Job: push solder wire of 0.5 to 0.8 mm through the feeder of a soldering robot. Distances are from the feeder body's face, outward.

The part sits on a stepper's 5 mm shaft, which ends at 20 mm and has a flat 0.5 mm deep. The motor gives up to 0.4 N m. The wire runs past at 11.5 mm. An equal roller on a lever pinches it with 27 N; with no wire, the two axes are 16 mm apart and the rollers must stand 0.4 mm apart.

A brass gear (module 0.8, 20 teeth, bore 9 mm, 4 mm wide) must turn with your part at 15 to 19 mm and drive the other roller. The lever fills the space from 0 to 8 mm, as near as 10.5 mm to the axis. Fixed guides stand 10 mm above and below the axis.

Solder and flux rub on it for two shifts a day. We make 300 machines a year.

The gap sets the diameter: 16 - 0.4 = 15.6 mm. That leaves 2.2 mm to the guides. The gripping band runs from 8.5 to 14.5 mm, so the wire is in its middle.

Flux and sliding wire wear a soft roller smooth. This one is turned from C45, knurled and hardened, and its 5 mm bore is ground afterwards to run true on the shaft.

Inboard, a 12 mm hub clears the lever by 4.5 mm. It takes an M3 set screw at 4.5 mm. The wall is 3.5 mm and the shaft's flat 0.5 mm deep, so a 4 mm screw ends flush.

Outboard, the gear is pressed onto a knurled 9.03 mm seat, 0.03 mm over its bore, with a chamfer to start it. It stops on a 12 mm step that keeps it 0.5 mm off the band. The roller ends at 19.9 mm, just inside the shaft's end.

CAD program (CadQuery, mm):

```python
"""Drive roller."""

import cadquery as cq

LEAD_IN = 0.5  # cone where the hub meets the gripping band
NEMA17 = dict(side=42, bolts=31, pilot=22, pilot_h=2, shaft=5, reach=24)
ROLLER_D = 15.6
ROLLER_X = (8.5, 14.5)
GEAR_X = (15, 19)
GEAR_SEAT = 9
GEAR_PRESS = 0.03
ROLLER_END = 19.9
LEVER_T = 8


def turned(profile):
    """Revolves (diameter, z) points about z."""
    return cq.Workplane("XZ").polyline([(d / 2, z) for d, z in profile]).close().revolve(360, (0, 0), (0, 1))


def roller(start, hub, end):
    """A knurled feed roller; its gear is pressed onto a second knurl.

    On wire of 0.5 to 0.8 the gears stand 16.1 to 16.4 apart, at a contact ratio of 1.4 to 1.1; a pair 0.4 smaller does the same for 1.0 and 1.2.
    """
    seat_d, c = GEAR_SEAT + GEAR_PRESS, 0.3
    root = [(hub, ROLLER_X[0] - LEAD_IN), (hub + 2 * LEAD_IN, ROLLER_X[0])] if ROLLER_X[0] - start > 1 else [(hub, ROLLER_X[0])]
    return turned([(NEMA17["shaft"], start), (hub, start), *root, (ROLLER_D, ROLLER_X[0]), (ROLLER_D, ROLLER_X[1]), (12, ROLLER_X[1]), (12, GEAR_X[0]),
                   (seat_d, GEAR_X[0]), (seat_d, end - c), (seat_d - 2 * c, end), (NEMA17["shaft"], end)])


wheel = roller(1, 12, ROLLER_END)
wheel = wheel.cut(cq.Workplane("YZ", origin=(0, 0, LEVER_T / 2 + 0.5)).circle(3 / 2).extrude(6))

result = wheel
```
